Design the fixed lower half of a hand-turned joint above a prosthetic knee. Datum: the axis and neck plane of the knee's pyramid.

- Pyramid: 12 mm neck, 14° undercut, 10 mm high, its corners turned to 19 mm and tapering to 18 at the top, on a dome of 25 mm radius that meets the neck plane at 21 mm diameter. Four M8×12 set screws bear 5.3 mm up; it tilts 7°.
- Turning half: underside at 16.4; skirt at radius 17.3 to 20.6, down to 12.2; central recess of radius 13.1, up to 18.5.
- Thrust ring under it: 26 × 34 × 1.21 mm.
- Pivot bush: 18 mm outside, with a 0.9 mm conical flange over a 21 mm stud head that spans 11.1 to 15. The head's cone falls outward at 30° from a 16 mm journal.
- Lock slide: 8 mm wide, from 9.5 to 15.1, moving 3.7 mm inward from radius 17.3; two 3.8 mm springs, 15 mm apart, whose inner ends sit 21 mm out along the slide; a 1.5 mm retaining pin at radius 21.9. The slide lies over one face of the pyramid.
- Cover: 47.2 mm inside, glued round this half from 6.5 up. It presses a 41 × 1.5 mm O-ring onto the rim, at 16, round the skirt.
- Loads: 100 N m tipping with 1226 N; 1.8 kN sideways from the slide.
- Sweat. Within 55 mm diameter. 1,000 a year.

Nearly every face is round about one axis, so the base is turned from tempered 420 stainless bar, which holds set-screw threads. Salty sweat can pit it, so it must be passivated, and wiped dry in use. The ring's seat and the skirt's channel are turned too; milling adds the slide's way.

The underside is a receiver: a 26 mm bore with a spherical seat of 25 mm radius. The outside is 47 mm, so with the pyramid upright each set screw has about 6 mm of thread and its end stays below the surface. Tilted 7° toward a face, one screw reaches 3.5 mm further in and keeps only 2.6 mm of thread, about two turns. An M8×16 must take its place there: it has 6.6 mm and still ends below the surface.

The thrust ring lies on a deck at 15.2. The pivot's bore starts at 15.3, above that deck, so a boss of 12.8 mm radius rises into the turning half's recess to 18.2. It gives the bush 2.9 mm of straight bore; without it there would be none.

The skirt runs in a channel from radius 17 to 21, with 0.3 mm under it. The slide's way crosses this channel and goes deeper, to 9.45, so its side walls take the lock's load below the skirt.

The model, in CadQuery:

```python
"""Rotator base."""

import math
import cadquery as cq

PYRAMID_NECK = 12
UNDERCUT = 14
DOME_R = 25
DOME_FLAT = 21
RECEIVER_BORE = 26
RECEIVER_SEAT = 31.5
ALIGN_Z = 5.3
BASE_D, BASE_TOP, BASE_DECK = 47, 16, 15.2
BOSS_R = 12.8
BOSS_TOP = 18.2
CHANNEL_R, CHANNEL_Z = (17, 21), 11.9
STUD_D = 16
STUD_HEAD_Z = (11.1, 15)
STUD_CONE = 30
ROTATOR_BUSH_D, ROTATOR_FLANGE_T = 18, 0.9
HEAD_POCKET_R, POCKET_FILLET, RECESS_FILLET = 11.3, 1.5, 1
LOCK_W, LOCK_Z, LOCK_TRAVEL, TOOTH_CORNER = 8, (9.5, 15.1), 3.7, 0.85
TOOTH_X = (17.3, 20.2)
LOCK_SPRING_X, LOCK_SPRING_Y, LOCK_SPRING_HOLE = (21, 32), 7.5, 4.2
LOCK_PIN = (1.5, 5)
LOCK_PIN_AT = (21.9, 0, 6.8)
COVER_Z = (6.5, 18.5)
LOCK_MID = sum(LOCK_Z) / 2
LOCK_WAY_Z = LOCK_Z[0] - 0.05
SIDES = (1, -1)


def drilled(at, d, depth, point=140):
    """The room that a drill leaves on its way down: depth is that of the full diameter."""
    tip = d / 2 / math.tan(math.radians(point / 2))
    return (
        cq.Workplane("XZ", origin=at)
        .polyline([(0, 0), (d / 2, 0), (d / 2, -depth), (0, -depth - tip)])
        .close()
        .revolve(360, (0, 0, 0), (0, 1, 0))
    )


def dome(r):
    """The point of the dome at that radius."""
    return r, math.sqrt(DOME_R ** 2 - r ** 2) - math.sqrt(DOME_R ** 2 - (DOME_FLAT / 2) ** 2)


MOUTH_Z = dome(RECEIVER_SEAT / 2)[1]


def align_holes():
    """The holes of the set screws, from the four faces of a pyramid, where they bear, out along each screw."""
    lean = math.radians(UNDERCUT)
    face = cq.Plane(
        origin=(PYRAMID_NECK / 2 + ALIGN_Z * math.tan(lean), 0, ALIGN_Z),
        xDir=(0, 1, 0),
        normal=(math.cos(lean), 0, -math.sin(lean)),
    )
    hole = cq.Workplane(face).circle(4).extrude(20)
    return [hole.rotate((0, 0, 0), (0, 0, 1), 90 * k) for k in range(4)]


def on_cone(r, lift=0):
    """The point at that radius on the bearing face of the stud's head, or so far above it."""
    return r, STUD_HEAD_Z[1] + lift - (r - STUD_D / 2) * math.tan(math.radians(STUD_CONE))


# From the corner of the pocket to the ends of its fillet
SETBACK = POCKET_FILLET * math.tan(math.radians((90 - STUD_CONE) / 2))
POCKET_CORNER_Z = on_cone(HEAD_POCKET_R, ROTATOR_FLANGE_T)[1]

base = (
    cq.Workplane("XZ")
    .moveTo(*dome(RECEIVER_BORE / 2))
    .radiusArc(dome(RECEIVER_SEAT / 2), DOME_R)
    .lineTo(BASE_D / 2 - 2.2, MOUTH_Z)
    .lineTo(BASE_D / 2 - 1.7, MOUTH_Z + 0.5)
    .lineTo(BASE_D / 2, COVER_Z[0])
    .lineTo(BASE_D / 2, BASE_TOP - 0.4)
    .lineTo(BASE_D / 2 - 0.4, BASE_TOP)
    .lineTo(BOSS_R, BASE_TOP)
    .lineTo(BOSS_R, BOSS_TOP - 0.6)
    .lineTo(BOSS_R - 0.6, BOSS_TOP)
    .lineTo(ROTATOR_BUSH_D / 2, BOSS_TOP)
    .lineTo(*on_cone(ROTATOR_BUSH_D / 2, ROTATOR_FLANGE_T))
    .lineTo(*on_cone(HEAD_POCKET_R - SETBACK * math.cos(math.radians(STUD_CONE)), ROTATOR_FLANGE_T))
    .radiusArc((HEAD_POCKET_R, POCKET_CORNER_Z - SETBACK), POCKET_FILLET)
    .lineTo(HEAD_POCKET_R, STUD_HEAD_Z[0])
    .lineTo(RECEIVER_BORE / 2 - RECESS_FILLET, STUD_HEAD_Z[0])
    .radiusArc((RECEIVER_BORE / 2, STUD_HEAD_Z[0] - RECESS_FILLET), RECESS_FILLET)
    .close()
    .revolve(360, (0, 0, 0), (0, 1, 0))
)

for floor, inner in ((BASE_DECK, BOSS_R), (CHANNEL_Z, CHANNEL_R[0])):
    base = base.cut(cq.Workplane("XY", origin=(0, 0, floor)).circle(CHANNEL_R[1]).circle(inner).extrude(10))

lock_way = (
    cq.Workplane("XY", origin=(TOOTH_X[0] - LOCK_TRAVEL, 0, LOCK_WAY_Z))
    .box(14, LOCK_W, 10, centered=(False, True, False))
    .edges("|Z")
    .fillet(TOOTH_CORNER - 0.05)
)
base = base.cut(lock_way)

for hole in align_holes():
    base = base.cut(hole)

lock_spring_holes = (
    cq.Workplane("YZ", origin=(LOCK_SPRING_X[0], 0, LOCK_MID))
    .pushPoints([(side * LOCK_SPRING_Y, 0) for side in SIDES])
    .circle(LOCK_SPRING_HOLE / 2)
    .extrude(LOCK_SPRING_X[1] - LOCK_SPRING_X[0])
)
base = base.cut(lock_spring_holes)
base = base.cut(drilled((*LOCK_PIN_AT[:2], LOCK_WAY_Z), LOCK_PIN[0], LOCK_WAY_Z - LOCK_PIN_AT[2], 118))

result = base
```
